On the back of a drone, an open recess holds the power socket whose plug arms the propeller, and a safety button beside it, so that both are reached from outside with the hatch shut. With x from the tail face and z above the body's axis, it hangs between a 3 mm frame at x = 827, with a slot 16.2 × 3.2 mm centred at z = 109.5, and a 3 mm pillar at x = 912, with a 16.2 mm wide notch whose floor is at z = 108; the hatch, 0.9 mm thick with an outer radius of about 156 mm, slides forward over it and has a 44 mm wide opening that ends at x = 897. The socket is 21 × 10 mm and 20 mm tall with leads 11 mm apart underneath, the plug and its loop add 20 mm, the button has a 12 mm thread, a hand pulls with 50 N, and we need 60 a year for outdoor use.

A tub with a collar, a curved rim and two tongues suits printing at 60 a year, and ASA stands sunlight. It prints standing on its floor, with no supports inside.

The floor is 3 mm thick at z = 108 to 111, and runs on as a 16 mm wide tongue into frame and pillar. With the socket at x = 864, about 29 N of the pull goes to the rear tongue, 8 mm out from the frame: 234 N mm on a section modulus of 24 mm³, or 10 MPa. The layers lie along that bending. The pillar's notch is open above, so glue takes the other 21 N there, at about 0.3 MPa.

Plug and loop then top out at z = 151, below the hatch's surface. The socket is bonded in a collar 16 mm high, with 0.3 mm of play and an 18 × 7 mm slot below for its leads. The button has a 12.3 mm hole at x = 890.

The walls are 1.2 mm thick and 48 mm apart outside, so they lie beyond the hatch's opening. Their rim follows the hatch 1.5 mm below its inside, which lets it slide.

The part in CadQuery (millimetres):

```python
"""Arming well. Open to the outside through the hatch's notch. The socket stands on its floor, bonded in a collar; a slot passes its leads."""

import math
import cadquery as cq

AXIS_HEIGHT = 270
PLY = 3
SHELL = 0.9
PRINT_PLAY = 0.3
PROFILE = [(-40, 68), (0, 71), (110, 80), (220, 93), (330, 109), (450, 124), (570, 138), (700, 150),
           (840, 156), (960, 153), (1080, 136), (1190, 108), (1290, 65), (1384, 4)]  # x, radius
HATCH_FRAME = 827
HANGER_Z = 108
TONGUE = 16
REAR_KEEPER_X = 912
WELL_XS, WELL_W, WELL_CORNER, WELL_WALL, WELL_GAP, WELL_COLLAR = (838, 908), 48, 10, 1.2, 1.5, 16  # for arming plug and safety button
WELL_FLOOR = HANGER_Z + PLY
XT90 = (20, 21, 10)
XT90_POLES = 11
ARMING_X = 864
BUTTON_X = 890
BUTTON_D = 12
POWER_WIRE = 5


def meridian(depth=0):
    """The fuselage's profile, depth under its surface."""
    points = PROFILE
    if depth:
        surface = meridian()
        slope = lambda x: (surface.positionAt(x + 0.5, mode="parameter") - surface.positionAt(x - 0.5, mode="parameter")).y
        points = [(x, r - depth * math.hypot(1, slope(x))) for x, r in PROFILE]
    return cq.Edge.makeSpline([cq.Vector(x, r, 0) for x, r in points], parameters=[x for x, _ in PROFILE])


def radius(x, depth=0):
    return meridian(depth).positionAt(x, mode="parameter").y


def half_hull(depth, start, end, steps=28):
    """The fuselage's solid on the +z side, through half rounds that crowd toward the nose."""
    sections = []
    for k in range(steps + 1):
        x = start + (end - start) * math.sin(0.4 * math.pi * k / steps) / math.sin(0.4 * math.pi)
        r = radius(x, depth)
        sections.append(
            cq.Workplane("YZ", origin=(x, 0, 0)).moveTo(r, 0).threePointArc((0, r), (-r, 0)).close().val()
        )
    return cq.Workplane(obj=cq.Solid.makeLoft(sections))


(start, end), (_, long, wide) = WELL_XS, XT90
middle = (start + end) / 2

cavity = (
    cq.Workplane("XY", origin=(middle, 0, WELL_FLOOR))
    .rect(end - start - 2 * WELL_WALL, WELL_W - 2 * WELL_WALL)
    .extrude(AXIS_HEIGHT)
    .edges("|Z").fillet(WELL_CORNER - WELL_WALL)
)
socket = (
    cq.Workplane("XY", origin=(ARMING_X, 0, WELL_FLOOR))
    .rect(long + PRINT_PLAY, wide + PRINT_PLAY)
    .extrude(WELL_COLLAR)
)
collar = (
    cq.Workplane("XY", origin=(ARMING_X, 0, WELL_FLOOR))
    .rect(long + PRINT_PLAY + 2 * WELL_WALL, wide + PRINT_PLAY + 2 * WELL_WALL)
    .extrude(WELL_COLLAR)
    .edges("|Z").fillet(WELL_WALL)
    .cut(socket)
)
tongue = cq.Workplane("XY", origin=(HATCH_FRAME, 0, HANGER_Z)).box(
    REAR_KEEPER_X + PLY - HATCH_FRAME, TONGUE, PLY, centered=(False, True, False)
)
leads = (
    cq.Workplane("XY", origin=(ARMING_X, 0, HANGER_Z))
    .slot2D(XT90_POLES + POWER_WIRE + 2, POWER_WIRE + 2)
    .extrude(PLY)
)
button = (
    cq.Workplane("XY", origin=(BUTTON_X, 0, HANGER_Z))
    .circle((BUTTON_D + PRINT_PLAY) / 2)
    .extrude(PLY)
)

result = (
    cq.Workplane("XY", origin=(middle, 0, HANGER_Z))
    .rect(end - start, WELL_W)
    .extrude(radius(start) - HANGER_Z)
    .edges("|Z").fillet(WELL_CORNER)
    .intersect(half_hull(SHELL + WELL_GAP, start - 1, end + 1))
    .cut(cavity)
    .union(collar)
    .union(tongue)
    .cut(leads)
    .cut(button)
)
```
